Job: keep a quadcopter's battery in place under its floor, and keep the battery's two plugs and their leads away from the propellers. Datum: the floor's underside is z = 0, origin at the middle of the rotors, tail to +y.

The pack is 34 mm (along x) x 20 x 12 mm, held up by a 10 x 1 mm strap that passes at y = ±10.5. The strap's lowest point, at about z -15, is what the craft stands on. The leads leave the pack's end at -x.

At (0, ±18.03), sleeves hang from the floor with 3 x 1 mm spigots, and M2 screws come from below.

XT30 plug: 10.2 x 5.2 mm, grip 6 mm long, with finger grooves 0.4 mm deep from 1 to 3.4 mm off its wire end. The craft's lead comes down to it on the centre line, behind y 40. Balance plug: 9 x 4 x 7.5 mm. The four propellers, 40 mm across, turn about (±26.5, ±26.5), with their blades at about z 4 to 9.

Loads: 6 N endwise from the pack in a bump, 20 N forward when a hand mates the XT30. Quantity: 50 a year.

The strap holds the pack up but could let it slide endwise, so two stops, 2.2 mm thick and 13 mm wide, stand 34.6 mm apart. The 6 N acts at most 4 mm below the middle of the plate and bends it where it is 16 mm wide: 6 x 4 / 3.84 = 6.3 MPa.

The part is a solid PETG print with its flat top on the bed; stops, fence and clips rise without support. The plate is 1.2 mm thick, with slots for the strap and 3.3 mm seats for the spigots.

The XT30 stands on edge in a clip at y 24 to 30. Barbs of 0.3 mm hold it, and small ribs in its finger grooves take the mating push. That 20 N acts 6.4 mm below the plate's section, so two ribs, 2.4 mm wide and 2 mm high, run from the clip past the rear screw; they see about 15 MPa. The clip ends at z -13.7, clear of the ground.

A 10 mm fence guides the leads, and the balance plug has its own clip between two stops.

CAD program (FreeCAD, mm):

```python
"""Cradle. Stops the pack at both ends and holds its two plugs away from the propellers. Its top is z = 0"""

import math
import FreeCAD as App
import Part
from FreeCAD import Vector

STACK = 25.5  # standard 25.5 x 25.5 M2 pattern of flight boards and video units
POST_AT = STACK / math.sqrt(2)  # the flight board lies turned by 45 degrees
M2_CLEAR = 2.3
LEAD_IN = 0.3
PLAY, RELIEF = 0.3, 0.2  # across a pilot in its printed seat, and under its end
POST_D = 7
PACK_L = 34
PACK_W = 20
CRADLE_T, CRADLE_BOSS_H, STOP_T, STOP_H, STOP_W = 1.2, 2, 2.2, 3.4, 13
CLIP_WALL, CLIP_PLAY, BARB, DOCK_ROOT, STOW_ROOT = 1.2, 0.1, 0.3, 2.4, 2  # the clips' arms taper from their roots
DOCK_Y, DOCK_PAD = 24, 1.6  # wire end of the pack's XT30 plug in its clip, and the pad above it
DOCK_RIB_H = 2  # two ribs carry that clip to the rear screw
STOW_X, STOW_Y = -14, -14.3  # wire end of the balance plug in its clip
FENCE_X, FENCE_Y, FENCE_H, FENCE_ROOT = (-16, -8), 14, 10, 3  # keeps the pack's leads along its side
STRAP_W = 10
STRAP_T = 1
SLEEVE_D = 3
SPIGOT = 1
BOSS_D = 5.8
XH_W = 9
XH_T = 4
XH_L = 7.5
XT_W = 10.2
XT_T = 5.2
XT_BODY = 6
XT_GROOVE = (1, 3.4)
XT_GROOVE_DEEP = 0.4
POSTS = [(POST_AT, 0), (0, POST_AT), (-POST_AT, 0), (0, -POST_AT)]
END_POSTS = POSTS[1::2]


def block(length, width, height, x=0, y=0, top=0):
    """A box centred on x, y that hangs from z = top."""
    return Part.makeBox(length, width, height, Vector(x - length / 2, y - width / 2, top - height))


def rounded_block(length, width, height, radius):
    """A block with its upright edges rounded."""
    shape = block(length, width, height)
    return shape.makeFillet(radius, [e for e in shape.Edges if e.BoundBox.ZLength > height / 2])


def prism(points, along):
    """The polygon through the points, extruded."""
    return Part.Face(Part.makePolygon(points + points[:1])).extrude(along)


def both_sides(shape):
    """The shape and its mirror image across x = 0."""
    return [shape, shape.mirror(Vector(0, 0, 0), Vector(1, 0, 0))]


def lead_in(bore):
    """The chamfer at the mouth of a hole that runs up from z = 0."""
    return Part.makeCone(bore / 2 + LEAD_IN, bore / 2, LEAD_IN)


def seat(pilot, depth):
    """The seat of a pilot, with its lead-in; it runs up from z = 0."""
    hole = Part.makeCylinder((pilot + PLAY) / 2, depth)
    return hole.fuse(lead_in(pilot + PLAY)).removeSplitter()


def strap_slots():
    return [block(STRAP_W + 2 * PLAY, STRAP_T + 2 * PLAY, CRADLE_T, y=s * (PACK_W + STRAP_T) / 2) for s in (-1, 1)]


def post_slab():
    """The slab between the two end posts, round at its ends."""
    r = POST_D / 2
    outline = Part.Wire([
        Part.LineSegment(Vector(r, -POST_AT, 0), Vector(r, POST_AT, 0)).toShape(),
        Part.Arc(Vector(r, POST_AT, 0), Vector(0, POST_AT + r, 0), Vector(-r, POST_AT, 0)).toShape(),
        Part.LineSegment(Vector(-r, POST_AT, 0), Vector(-r, -POST_AT, 0)).toShape(),
        Part.Arc(Vector(-r, -POST_AT, 0), Vector(0, -POST_AT - r, 0), Vector(r, -POST_AT, 0)).toShape(),
    ])
    return Part.Face(outline).extrude(Vector(0, 0, -CRADLE_T))


def plug_clip(thick, deep, length, root):
    """Two barbed arms that hang from z = 0 and take a plug standing on edge; it lies along y, from y = 0."""
    inside, outside = thick / 2 + CLIP_PLAY, thick / 2 + CLIP_PLAY + CLIP_WALL
    rise = BARB + CLIP_PLAY
    arm = prism([
        Vector(inside, 0, 0),
        Vector(inside, 0, CLIP_PLAY - deep),
        Vector(inside - rise, 0, -deep - BARB),
        Vector(inside, 0, -deep - BARB - 2 * rise),
        Vector(outside, 0, -deep - BARB - 2 * rise),
        Vector(inside + root, 0, 0),
    ], Vector(0, length, 0))
    return both_sides(arm)


end, ear = PACK_L / 2 + PLAY, STRAP_W + 5
dock_w, stow_w = XT_T + 2 * (CLIP_PLAY + DOCK_ROOT), XH_T + 2 * (CLIP_PLAY + STOW_ROOT)

stow_left = STOW_X - CLIP_WALL - CLIP_PLAY
stow_front = STOW_Y - stow_w / 2
cradle = rounded_block(2 * end, PACK_W, CRADLE_T, 2).multiFuse([
    block(2 * (end + STOP_T), STOP_W, CRADLE_T),
    rounded_block(ear, PACK_W + 2 * (STRAP_T + 2), CRADLE_T, 2),
    post_slab(),
    # tail, out to the XT30's clip
    Part.makeBox(dock_w, DOCK_Y + XT_BODY, CRADLE_T, Vector(-dock_w / 2, 0, -CRADLE_T)),
    # roof over the pack's leads
    Part.makeBox(-FENCE_X[0], FENCE_Y + FENCE_ROOT, CRADLE_T, Vector(FENCE_X[0], 0, -CRADLE_T)),
    # roof over the balance plug
    Part.makeBox(-stow_left, -stow_front, CRADLE_T, Vector(stow_left, stow_front, -CRADLE_T)),
]).removeSplitter()
for slot in strap_slots():
    cradle = cradle.cut(slot)

# end stops, each with a lead-in for the pack
low = -CRADLE_T - STOP_H
parts = both_sides(prism([
    Vector(end, -STOP_W / 2, 0),
    Vector(end, -STOP_W / 2, low + 0.6),
    Vector(end + 0.6, -STOP_W / 2, low),
    Vector(end + STOP_T, -STOP_W / 2, low),
    Vector(end + STOP_T, -STOP_W / 2, 0),
], Vector(0, STOP_W, 0)))

# fence
parts.append(prism([
    Vector(FENCE_X[0], FENCE_Y, -CRADLE_T),
    Vector(FENCE_X[0], FENCE_Y, -CRADLE_T - FENCE_H),
    Vector(FENCE_X[0], FENCE_Y + CLIP_WALL, -CRADLE_T - FENCE_H),
    Vector(FENCE_X[0], FENCE_Y + FENCE_ROOT, -CRADLE_T),
], Vector(FENCE_X[1] - FENCE_X[0], 0, 0)))

# XT30 clip: its ribs lie in the plug's finger grooves
for arm in plug_clip(XT_T, DOCK_PAD + XT_W - 0.4, XT_BODY, DOCK_ROOT):
    parts.append(arm.translated(Vector(0, DOCK_Y, -CRADLE_T)))
parts.append(block(XT_T - 2, XT_BODY, DOCK_PAD, 0, DOCK_Y + XT_BODY / 2, -CRADLE_T))
for s in (-1, 1):
    parts.append(block(2 * XT_GROOVE_DEEP, XT_GROOVE[1] - XT_GROOVE[0] - 2 * PLAY, DOCK_PAD + XT_W - 2,
                       s * (XT_T / 2 + CLIP_PLAY), DOCK_Y + sum(XT_GROOVE) / 2, -CRADLE_T))

for s in (-1, 1):  # ribs from its arms on past the rear screw, against the push that mates the plugs
    x = s * dock_w / 2
    parts.append(prism([
        Vector(x, PACK_W / 2 + 2 * STRAP_T, -CRADLE_T),
        Vector(x, POST_AT, -CRADLE_T - DOCK_RIB_H),
        Vector(x, DOCK_Y, -CRADLE_T - DOCK_RIB_H),
        Vector(x, DOCK_Y, -CRADLE_T),
    ], Vector(-s * DOCK_ROOT, 0, 0)))

# balance plug's clip, between two stops
for arm in plug_clip(XH_T, XH_W, XH_L - 2, STOW_ROOT):
    turned = arm.rotated(Vector(0, 0, 0), Vector(0, 0, 1), -90)
    parts.append(turned.translated(Vector(STOW_X + 1, STOW_Y, -CRADLE_T)))
for s in (-1, 1):
    parts.append(block(CLIP_WALL, XH_T - 1, CLIP_WALL,
                       STOW_X + XH_L / 2 + s * (XH_L + 2 * CLIP_PLAY + CLIP_WALL) / 2, STOW_Y, -CRADLE_T))

for x, y in END_POSTS:
    parts.append(Part.makeCylinder(BOSS_D / 2, CRADLE_BOSS_H, Vector(x, y, -CRADLE_BOSS_H)))
cradle = cradle.multiFuse(parts).removeSplitter()

for x, y in END_POSTS:
    cradle = cradle.cut(Part.makeCylinder(M2_CLEAR / 2, CRADLE_BOSS_H, Vector(x, y, -CRADLE_BOSS_H)))
    sleeve_seat = seat(SLEEVE_D, SPIGOT + RELIEF).rotated(Vector(0, 0, 0), Vector(1, 0, 0), 180)
    cradle = cradle.cut(sleeve_seat.translated(Vector(x, y, 0)))

result = cradle.removeSplitter()
Part.show(result)
```
